We need a guide bush for the piston rod of a pneumatic gripper. The rod is hard-chromed steel, nominally Ø14 (13.92 before chroming, so that it runs in a 14 H7 bore), and slides 11 mm. The bush goes into an 18 H7 seat in an aluminium housing, 4.6 mm deep from the floor of the greased chamber above. It must not stand above that floor.

Directly below the seat lies the rod seal, an O-ring 14 × 1.5 in a Ø16.5 groove. The groove has no upper wall of its own: your bush closes it. Air at up to 8 bar pushes the ring against the bush, and nothing above holds the bush down. The seat's bottom corner isn't sharp, since the reamer runs out there. Temperature is 0 to 90 °C. Quantity: 1,200 a year.

The bush is both bearing and seal wall, and only its fit holds it. Air pushes the ring up with 0.8 MPa × π/4 × (16.5² − 14²) = 48 N, plus the ring's drag.

Phosphor bronze runs well on chromed steel with grease. It is turned and bored in one chucking, so that bore and outside are concentric. The outside is 18.05 h6, which leaves at least 0.019 mm of press in the largest H7 seat. The aluminium grows more than the bronze and takes back about 0.007 mm at 90 °C, so it stays tight.

Pressing closes the bore a little, so the bush goes in on a mandrel that sizes it to 14. It fills the seat's full 4.6 mm. A chamfer of 0.6 by 0.3 mm at its lower end clears the reamer's run-out, and the bore has a 0.3 mm chamfer at the top for the rod.

The model, in CadQuery:

```python
"""Rod bush. Z = 0 is its lower end, on the seat's bottom; its top, at 4.6, is level with the chamber's floor."""

import cadquery as cq

LEAD_IN = 0.3
ROD_D = 14
ROD_BUSH_D, ROD_BUSH_L, ROD_BUSH_PRESS = 18, 4.6, 0.05  # pressed in on a mandrel that sizes it to 14 H7
ROD_BUSH_LEAD = 0.6

bore_r = ROD_D / 2
outer_r = (ROD_BUSH_D + ROD_BUSH_PRESS) / 2

bush = (
    cq.Workplane("XZ")
    .polyline(
        [
            (bore_r, 0),
            (outer_r - LEAD_IN, 0),
            (outer_r, ROD_BUSH_LEAD),
            (outer_r, ROD_BUSH_L),
            (bore_r + LEAD_IN, ROD_BUSH_L),
            (bore_r, ROD_BUSH_L - LEAD_IN),
        ]
    )
    .close()
    .revolve(360, (0, 0, 0), (0, 1, 0))
)

result = bush
```
